On each side of a desk-top walking horse, a thin link joins a crank pin to the hind fetlock and leads the hoof round, in plain view beside brass fittings. The two pins are parallel, 3 mm across and 70 mm apart. Each leaves 2.5 mm between its shoulder and a 4 mm screw head, and on the crank pin half of that belongs to another link. The link pushes and pulls with about 3 N, and for an instant near dead centre with up to 25 N. It turns 32 times a minute, in a dry room. With two in each horse, that makes 1,000 a year.

It has to push as well as pull, so stiffness decides. Over 70 mm a 1.0 mm steel wire buckles at 20 N, below the 25 N peak; 1.1 mm wire holds π² x 206,000 x 0.072/70² = 30 N. Two eyes of 1.1 also fit side by side in the 2.5 mm on the crank pin.

I bend it from spring steel, which returns to shape if a finger bows it, and plate it with brass to match the fittings. Each eye is bent to a centreline radius of 2.15, so it is 3.2 inside, free on the pin but too small for the screw head. It wraps 300°. A 60° neck brings the eye's centre back onto the line of the shank. Without that, each push would act off centre and bow the wire early.

CAD program (CadQuery, mm):

```python
"""Hind link."""

import math
import cadquery as cq

WIRE_D, EYE_R, EYE_ANGLE, EYE_NECK = 1.1, 2.15, 300, 60  # brass-plated spring wire; with centred eyes the longer link buckles at 30 N
LINK = {"fore": 62.5, "hind": 70}


def polar(r, angle):
    return r * math.sin(math.radians(angle)), -r * math.cos(math.radians(angle))


length = LINK["hind"]

tip = 180 - EYE_NECK + EYE_ANGLE
tip_x, tip_y = polar(EYE_R, tip)
eye_x, eye_y = polar(EYE_R, 180 - EYE_NECK)
neck = 2 * eye_x

path = (
    cq.Workplane("XY")
    .moveTo(tip_x, tip_y)
    .threePointArc((-EYE_R, 0), (eye_x, eye_y))
    .tangentArcPoint((neck, 0), relative=False)
    .lineTo(length - neck, 0)
    .tangentArcPoint((length - eye_x, eye_y), relative=False)
    .threePointArc((length + EYE_R, 0), (length - tip_x, tip_y))
    .wire()
)

section = cq.Plane(origin=(tip_x, tip_y, 0), xDir=(0, 0, 1), normal=(*polar(1, tip - 90), 0))
result = cq.Workplane(section).circle(WIRE_D / 2).sweep(path)
```
